A toy car rolls on two gears, one on each end of its motor shaft. Each gear is two discs thick. This is the disc nearer the motor, which takes the drive from the shaft.

Datum: gear centre.
- Shaft: plastic, 5.4 mm across with two flats 3.7 mm apart, ending flush with this disc's outer face; up to 40 N·mm at stall.
- Second disc outside it, with the same tooth outline, and 2.3 mm tapping screws 7.5 mm either side of centre, in line with a tooth.
- Mating gear: 24 teeth, module 1.35, 20° pressure angle, nominal centre distance 35.1 mm, backlash 0.2 mm. It sinks in until both flanks touch.
- Shaft 20.25 mm above the floor, about 0.5 N on each gear from the car and its batteries.
- Discs may be put together half a turn out.
- 40,000 a year, for indoor floors.

The centre distance fixes the tooth count: 2 × 35.1/1.35 − 24 = 28. Its tip radius is then 1.35 × 30/2 = 20.25 mm, exactly the shaft's height, so the tips can be the tread. Being even, 28 also lets the two discs match when one is turned half round.

A toothed outline costs a laser no tooling, so I cut it from 2.5 mm plywood and paint it red. Tips and roots are round. The roots go 1.4 modules deep, which keeps the mating tips clear when that gear sinks in.

The centre hole has flats 3.7 mm apart, a close fit on the shaft, and is 5.5 mm across its round sides. At 40 N·mm the edges of the flats press on the wood with about 6 MPa, which plywood bears. The screw pilots are 1.8 mm. The screws bite in this disc as well as the outer one, which keeps the teeth in line.

The model, in CadQuery:

```python
"""Large gear inner."""

from math import cos, degrees, pi, radians, sin
import cadquery as cq

PLY = 2.5
SCREW_PILOT = 1.8
MODULE, PRESSURE_ANGLE, BACKLASH, DEDENDUM = 1.35, 20, 0.2, 1.4
LARGE_TEETH = 28
LARGE_SCREW_R = 7.5
SHAFT_D = 5.4
SHAFT_FLATS = 3.7
SHAFT_SEAT_D = 5.5


def polar(r, angle):
    return r * cos(radians(angle)), r * sin(radians(angle))


def turn(p, angle):
    c, s = polar(1, angle)
    return cq.Vector(p.x * c - p.y * s, p.x * s + p.y * c)


def gear_outline(teeth):
    """Teeth with round tips and roots, one on +x; each flank is the involute's arc at the pitch circle."""
    pitch_r, step = MODULE * teeth / 2, 360 / teeth
    base_r, flank_r = polar(pitch_r, PRESSURE_ANGLE)
    half_tooth = degrees((pi * MODULE - BACKLASH) / (4 * pitch_r))
    centre = cq.Vector(polar(base_r, half_tooth - PRESSURE_ANGLE))
    tip, root = cq.Vector(pitch_r + MODULE, 0), cq.Vector(polar(pitch_r - DEDENDUM * MODULE, step / 2))

    def flank_end(crest):
        """Where the round through a tip or a root runs into the flank."""
        out, span = crest.normalized(), centre - crest
        radius = (span.Length**2 - flank_r**2) / (2 * (flank_r + span.dot(out)))
        return centre + (crest + out * radius - centre).normalized() * flank_r

    fall = [flank_end(tip), cq.Vector(polar(pitch_r, half_tooth)), flank_end(root)]
    rise = [turn(cq.Vector(p.x, -p.y), step) for p in fall[::-1]]
    arcs = [fall[1:], (root, rise[0]), rise[1:], (turn(tip, step), turn(fall[0], step))]
    outline = cq.Workplane("XY").moveTo(fall[0].x, fall[0].y)
    for k in range(teeth):
        for middle, end in arcs:
            outline = outline.threePointArc(turn(middle, k * step), turn(end, k * step))
    return outline.close()


# fits the double-flat TT shaft
shaft = (
    cq.Workplane("XY")
    .circle(SHAFT_SEAT_D / 2)
    .extrude(PLY)
    .intersect(cq.Workplane("XY").box(2 * SHAFT_D, SHAFT_FLATS, PLY, centered=(True, True, False)))
)

gear = (
    gear_outline(LARGE_TEETH)
    .extrude(PLY)
    .cut(shaft)
    .faces(">Z")
    .workplane(origin=(0, 0, 0))
    .pushPoints([(LARGE_SCREW_R, 0), (-LARGE_SCREW_R, 0)])
    .hole(SCREW_PILOT)
)

result = gear
```
